Feeder cables enter an outdoor lighting panelboard from below, through the wall that closes the bottom of its folded steel shell. With x from the middle, y up from the wall's outer face and z forward from the shell's back, the shell is 505 mm wide inside, with a 1.5 thick back, 1.5 inner bend radii and side flanges 458 apart whose fronts lie at z 158; between these the wall must carry on the seat for a 25 wide foam seal of about 10 kPa, take an M6 rivet nut (9 hole, 13 head) at x 0, y 11.5, and offer an edge at y 25 on which the cover and its door, about 10 kg, rest during fitting. A trade size 3 conduit hub (thread 88.2, inside locknut 106 across) goes in at x 0, z 60 and an 8 mm drain plug at x 215, z 25; rain and dust must stay out, and we need 3,000 a year.

This is a flat wall with one flange, laser cut from 1.5 mm DC01 and folded once, so it needs no tool of its own. It is welded into the shell and painted with it.

The wall is 505 wide, with 1.5 corner radii that follow the shell's bends. Its flange is 458 wide and fits between the side flanges, so the seal gets one level seat. A relief 1.5 wide at each end of the bend lets the flange fold freely, and the seam weld closes it.

The flange is 25 deep. It stands on edge under the 98 N of cover and door, its stiff direction. The nut's hole is 11.5 up, which puts the 13 head on flat metal past the 3 mm outer bend.

The feeder hole is 91.3, leaving about 1.5 all round the hub's thread. The locknut still overlaps the sheet by 7 and clears the shell's back by 60 − 53 − 1.5 = 5.5.

The part in CadQuery (millimetres):

```python
"""Bottom wall."""

import cadquery as cq

SHEET = 1.5
BOX_W, BOX_H, BOX_Y = 508, 914, 2.5
BOX_D = 158
BOX_FLANGE = 25
BOX_BOTTOM = BOX_Y - BOX_H / 2
DRAIN_D, DRAIN_X, DRAIN_Z = 8, 215, 25
FEEDER_ENTRY, FEEDER_Z = (91.3, 88.2, 100, 106), 60  # trade size 3, for four 300 kcmil wires
SCREW_LOW = -443
RIVET_NUT_HOLE = 9

wall = (
    cq.Workplane("XZ", origin=(0, 0, BOX_D / 2))
    .rect(BOX_W - 2 * SHEET, BOX_D - 2 * SHEET)
    .extrude(-SHEET)
    .edges("|Y")
    .fillet(SHEET)
)

# bend reliefs, closed by the weld
reliefs = (
    cq.Workplane("XZ", origin=(0, 0, BOX_D))
    .rect(BOX_W - 2 * (BOX_FLANGE - SHEET), 6 * SHEET)
    .extrude(-SHEET)
)

# the section of the folded sheet, with inner bend radius SHEET
folded = (
    cq.Workplane("YZ")
    .moveTo(BOX_FLANGE, BOX_D)
    .lineTo(2 * SHEET, BOX_D)
    .tangentArcPoint((0, BOX_D - 2 * SHEET), relative=False)
    .lineTo(0, SHEET)
    .lineTo(SHEET, SHEET)
    .lineTo(SHEET, BOX_D - 2 * SHEET)
    .tangentArcPoint((2 * SHEET, BOX_D - SHEET), relative=False)
    .lineTo(BOX_FLANGE, BOX_D - SHEET)
    .close()
    .extrude(BOX_W / 2 - BOX_FLANGE, both=True)
)
wall = wall.cut(reliefs).union(folded)

screw_hole = (
    cq.Workplane("XY", origin=(0, SCREW_LOW - BOX_BOTTOM, BOX_D))
    .circle(RIVET_NUT_HOLE / 2)
    .extrude(5, both=True)
)
wall = wall.cut(screw_hole)

openings = [(DRAIN_X, DRAIN_Z, DRAIN_D), (0, FEEDER_Z, FEEDER_ENTRY[0])]
for x, z, d in openings:
    wall = wall.cut(cq.Workplane("XZ").center(x, z).circle(d / 2).extrude(5, both=True))

result = wall
```
